Encoder batteries in a robot's base are changed about once in a few years, by someone with a hex key. This piece shuts their window and brings battery and circuit board out with it. Measure from the window's centre, seen from inside, right positive.

- Window 147 × 34 mm in a steel plate; two M3 threads at ±80.
- A connector flange on the same face begins 21 above the centre and stays in place.
- Heads of the plate's own screws, 8.5 across, stand at ±83, 21.5 below the centre.
- Battery strap: M3 screws at −68 and −2, reaching 4.1 into this piece.
- Board: M3 threaded spacers at 13 and 65, with 3 mm studs.
- The screws and studs of strap and board may not stand out of the outer face.
- Dust and spatter, IP40. Quantity: 800 a year.

Everything hangs on the inner face, so the lid must take M3 threads without nuts. At 4.76 mm thick it holds the strap screws' 4.1 mm and the spacers' 3 mm studs, and nothing stands out behind.

It is a flat blank of mild steel S235, laser-cut, with four small holes tapped and a black powder coat.

The size follows from what surrounds the window. A height of 40 laps the window by 3 mm above and below and stays 1 mm under the connector's flange. A width of 172 laps it by 12.5 mm at each end, where the two fixing screws pass. Square corners would run into the heads of the plate's screws. A corner radius of 14 leaves about 0.8 mm to them.

The model, in build123d:

```python
"""Battery lid, drawn as seen from outside, with its inner face at z = 0.

The origin is the window's centre, but x runs against the brief's: the strap's threads are at +68 and +2, the board's at -13 and -65.
"""

import math
from collections import namedtuple
from build123d import *

CUT = Mode.SUBTRACT


def fore(x, y=0, z=0):
    return Plane((x, y, z), (0, 1, 0), (1, 0, 0))


def aft(x, y=0, z=0):
    return Plane((x, y, z), (0, -1, 0), (-1, 0, 0))


def within(place, plane):
    """A plane of the link, as the piece at that place sees it."""
    return Plane(place.inverse() * plane.location)


def spoke(r, angle, at=(0, 0)):
    return at[0] + r * math.cos(math.radians(angle)), at[1] + r * math.sin(math.radians(angle))


def ring(r, count, start=0, at=(0, 0)):
    return [spoke(r, start + k * 360 / count, at) for k in range(count)]


def corners(w, h, at=(0, 0)):
    return [(at[0] + i * w / 2, at[1] + j * h / 2) for i, j in ((1, 1), (-1, 1), (-1, -1), (1, -1))]


Bolts = namedtuple("Bolts", "plane at m length grip")
Thread = namedtuple("Thread", "pitch drill clear head key sink")
METRIC = {3: Thread(0.5, 2.5, 3.4, 5.5, 2.5, 6.5), 4: Thread(0.7, 3.3, 4.5, 7, 3, 8), 5: Thread(0.8, 4.2, 5.5, 8.5, 4, 10),
          6: Thread(1, 5, 6.6, 10, 5, 11), 8: Thread(1.25, 6.8, 9, 13, 6, 15), 10: Thread(1.5, 8.5, 11, 16, 8, 18),
          12: Thread(1.75, 10.2, 13.5, 18, 10, 20), 16: Thread(2, 14, 18, 24, 14, 26)}
FLAT, MIDDLE = Plane.XY, ((0, 0),)
BOX_X = -205
HATCH_Z = 68
PANEL_T = 4.76
LID_W = 172
LID_H = 40
LID_V = -24.5
PACK_AT = (-35, 0)
STRAP_T = 0.91
BOARD_AT = (39, 0)
BOARD_T = 1.6
SPACER_H = 8
BOARD_HOLES = [(-26, 0), (26, 0)]
LID = aft(BOX_X - PANEL_T, 0, HATCH_Z + LID_V)
LID_IN = fore(BOX_X - PANEL_T, 0, HATCH_Z + LID_V)
LID_BOLTS = Bolts(LID, ring(80, 2), 3, 8, PANEL_T)
STRAP_BOLTS = Bolts(LID_IN, ring(33, 2, 0, PACK_AT), 3, 5, STRAP_T)
BOARD_BOLTS = Bolts(LID_IN.offset(SPACER_H), [(BOARD_AT[0] + u, BOARD_AT[1] + v) for u, v in BOARD_HOLES], 3, 6, BOARD_T)


def rod(plane, d, start, end, at=MIDDLE, mode=Mode.ADD):
    """Cylinders square to a plane, between two heights."""
    with BuildSketch(plane.offset(min(start, end))) as s:
        with Locations(*at):
            Circle(d / 2)
    extrude(s.sketch, abs(end - start), dir=plane.z_dir, mode=mode)


def slab(plane, sketch, start, end, mode=Mode.ADD):
    extrude(plane.offset(min(start, end)) * sketch, abs(end - start), dir=plane.z_dir, mode=mode)


def turned(plane, profile, at=MIDDLE, mode=Mode.ADD):
    """A profile of (radius, height) or (radius, height, corner radius), revolved about the plane's normal."""
    solid = Solid.revolve((Plane.XZ * outline(profile)).face(), 360, Axis.Z)
    add([plane.location * Pos(u, v) * solid for u, v in at], mode=mode)


def outline(points):
    """A polygon; a third number rounds that corner."""
    with BuildSketch() as s:
        flat = [p[:2] for p in points]
        turn = sum(a[0] * b[1] - a[1] * b[0] for a, b in zip(flat, flat[1:] + flat[:1]))
        Polygon(*(flat if turn > 0 else flat[::-1]), align=None)
        for p in points:
            if len(p) > 2:
                fillet(s.vertices().sort_by_distance((*p[:2], 0))[0], p[2])
    return s.sketch


def oblong(w, h, r=0, at=(0, 0)):
    return outline([(*p, r) if r else p for p in corners(w, h, at)])


def thread_depths(bolts):
    """How deep the tap and the drill go."""
    tap = bolts.length - bolts.grip + 2 * METRIC[bolts.m].pitch
    return tap, tap + 2 * METRIC[bolts.m].pitch


def tapped(bolts, plane=None, through=0):
    plane, (tap, drill), r = plane or bolts.plane, thread_depths(bolts), METRIC[bolts.m].drill / 2
    if through:
        rod(plane, bolts.m, -through, 0, bolts.at, CUT)
    else:
        turned(plane, [(0, 0), (bolts.m / 2, 0), (bolts.m / 2, -tap), (r, -tap), (r, -drill), (0, -drill - r * math.tan(math.radians(20)))], bolts.at, CUT)


def cleared(bolts, plane=None, sunk=0):
    """Clearance holes through the grip, and counterbores above it."""
    plane, size = plane or bolts.plane, METRIC[bolts.m]
    rod(plane, size.clear, 0, bolts.grip, bolts.at, CUT)
    if sunk:
        rod(plane, size.sink, bolts.grip, bolts.grip + sunk, bolts.at, CUT)


with BuildPart() as p:
    slab(FLAT, oblong(LID_W, LID_H, 14), 0, PANEL_T)
    cleared(LID_BOLTS, FLAT)
    for bolts in (STRAP_BOLTS, BOARD_BOLTS):
        tapped(bolts, within(LID.location, LID_IN), PANEL_T)

result = p.part
```
